- Fixed inside a toy robot's thigh, it takes the crank's motion to the leg and rocks the arm above. The same part should serve left and right.
- Heights run from the hip axis.
- Thigh: a boss of 6.3 mm on the hip axis, and two bosses for 2 mm screws, 5.3 and 17 mm below it, their faces 2.1 mm from the crank's shoulder.
- Crank: axis 11 mm below, throw 1.2 mm. Its pin is 3.4 mm wide for 1.7 mm from the shoulder, then chamfered. It pushes with 69 N when a child forces the leg.
- Arm rocker: a 2.4 mm pin, 22 mm above at mid stroke. It swings about a point 38.5 mm above and takes up to 5.1 N before the arm slips and, on the left, the head, which that rocker also turns.
- The leg swings 6.3° each way, 1.9 times a second, greased.
- 200,000 a year.

Two pins slide in this lever all day, one of them metal, so it is acetal. It is a flat plate 2 mm thick, 0.1 mm clear of the crank, and symmetrical, so it fits either leg.

The crank's slot is 3.6 mm wide and stands lengthwise. It lets the pin rise and fall but takes its push fore and aft. Forced, the round pin bears on the slot's flat side along a line 1.6 mm long. With 3,100 MPa for acetal's stiffness, the peak is √(69 x 3,100 / (π x 1.6 x 1.7)) = 158 MPa. Acetal starts to give there at about 110 MPa, so a forced leg can leave a dent, but only some 0.01 mm deep, beside 0.2 mm of play. The screws sit above and below the slot and pass that push into the thigh, so the plate hardly bends.

A 6.55 mm eye fits over the thigh's boss and places the lever on the hip axis.

At the top an open fork, 2.6 mm wide, takes the rocker's pin. Lever and rocker swing about different centres, so the pin needs to slide. The pin enters the fork sideways, so the arm can go on after the leg. The waist below is 3.6 mm wide: 5.1 N x 12 mm / 4.3 mm³ = 14 MPa, and acetal yields at about 65.

The part in FreeCAD (millimetres):

```python
"""Leg lever. Built about the hip axis. A crank runs in its slot, and its fork rocks the arm.
x is measured from the robot's middle: the crank's shoulder lies at 11.9. The heights in HIP_Z, LEVER_SCREWS and ROCKER_PIN run from the floor."""

import math
import FreeCAD as App
import Part
from FreeCAD import Vector

GAP = 0.1  # round the screws
SCREW_D = 2
HIP_Y, HIP_Z = 3.5, 90.5
CRANK_DROP, THROW = 11, 1.2
CRANK_PIN_D = 3.4
SLOT_PLAY = 0.2
LEVER_X = (12, 14)
LEVER_W = 5.8
LEVER_EYE_D = 9
LEVER_SCREWS = (73.5, 85.2)
HIP_BOSS_D = 6.2
ROCKER_PIN, ROCKER_PIN_D = (HIP_Y, 112.5), 2.4
X = Vector(1, 0, 0)


def flipped(points, side=-1):
    """The outline with its first number on the given side."""
    return [(side * p[0], *p[1:]) for p in points]


def both(points):
    """A symmetric outline from its one half."""
    return [*points, *(p for p in flipped(points)[::-1] if p[0])]


def outline(corners, radii):
    """A flat face through the corners, each rounded by its radius."""
    runs = []
    for before, here, after, r in zip(corners[-1:] + corners, corners, corners[1:] + corners[:1], radii):
        u, v = (before - here).normalize(), (after - here).normalize()
        half = u.getAngle(v) / 2
        runs.append([here + u * (r / math.tan(half)), here + (u + v).normalize() * (r / math.sin(half) - r), here + v * (r / math.tan(half))])
    edges = []
    for run, following in zip(runs, runs[1:] + runs[:1]):
        edges.append(Part.Arc(*run).toShape())
        edges.append(Part.makeLine(run[-1], following[0]))
    return Part.Face(Part.Wire(edges))


def slot(z, separation, d):
    """An upright slot through the lever, centred at height z."""
    r, bottom, top = d / 2, z - separation / 2, z + separation / 2
    a, b = Vector(x0, r, bottom), Vector(x0, r, top)
    c, e = Vector(x0, -r, top), Vector(x0, -r, bottom)
    edges = [
        Part.makeLine(a, b),
        Part.Arc(b, Vector(x0, 0, top + r), c).toShape(),
        Part.makeLine(c, e),
        Part.Arc(e, Vector(x0, 0, bottom - r), a).toShape(),
    ]
    return Part.Face(Part.Wire(edges)).extrude(X * (x1 - x0))


def shaft_bore(start, end, d):
    """A hole along x with a lead-in at each end."""
    r, lead = d / 2, 0.15
    bore = Part.makeCylinder(r, end - start - 2 * lead, Vector(start + lead, 0, 0), X)
    return bore.fuse([
        Part.makeCone(r + lead, r, lead + 0.01, Vector(start - 0.01, 0, 0), X),
        Part.makeCone(r, r + lead, lead + 0.01, Vector(end - lead, 0, 0), X),
    ])


(x0, x1), low, fork = LEVER_X, LEVER_SCREWS[0] - HIP_Z - 2.4, ROCKER_PIN[1] - HIP_Z
half, waist = LEVER_W / 2, LEVER_W / 2 - 1.1
side = ((half, low, 1.2), (half, 5, 4), (waist, 10, 4), (waist, fork - 6.5, 4), (half, fork - 2.5, 4), (half, fork + 2.2, 1))
lever = outline([Vector(x0, p[0], p[1]) for p in both(side)], [p[2] for p in both(side)]).extrude(X * (x1 - x0))
eyes = [Part.makeCylinder(LEVER_EYE_D / 2, x1 - x0, Vector(x0, 0, z), X) for z in (0, -CRANK_DROP)]
lever = lever.fuse(eyes).removeSplitter()

lever = lever.cut(slot(-CRANK_DROP, 2 * THROW + 0.2, CRANK_PIN_D + SLOT_PLAY))
lever = lever.cut(slot(fork + 2, 5, ROCKER_PIN_D + SLOT_PLAY))
for z in LEVER_SCREWS:
    lever = lever.cut(Part.makeCylinder(SCREW_D / 2 + GAP, x1 - x0, Vector(x0, 0, z - HIP_Z), X))
lever = lever.cut(shaft_bore(x0, x1, d=HIP_BOSS_D + 0.35))

result = lever.removeSplitter()
Part.show(result)
```
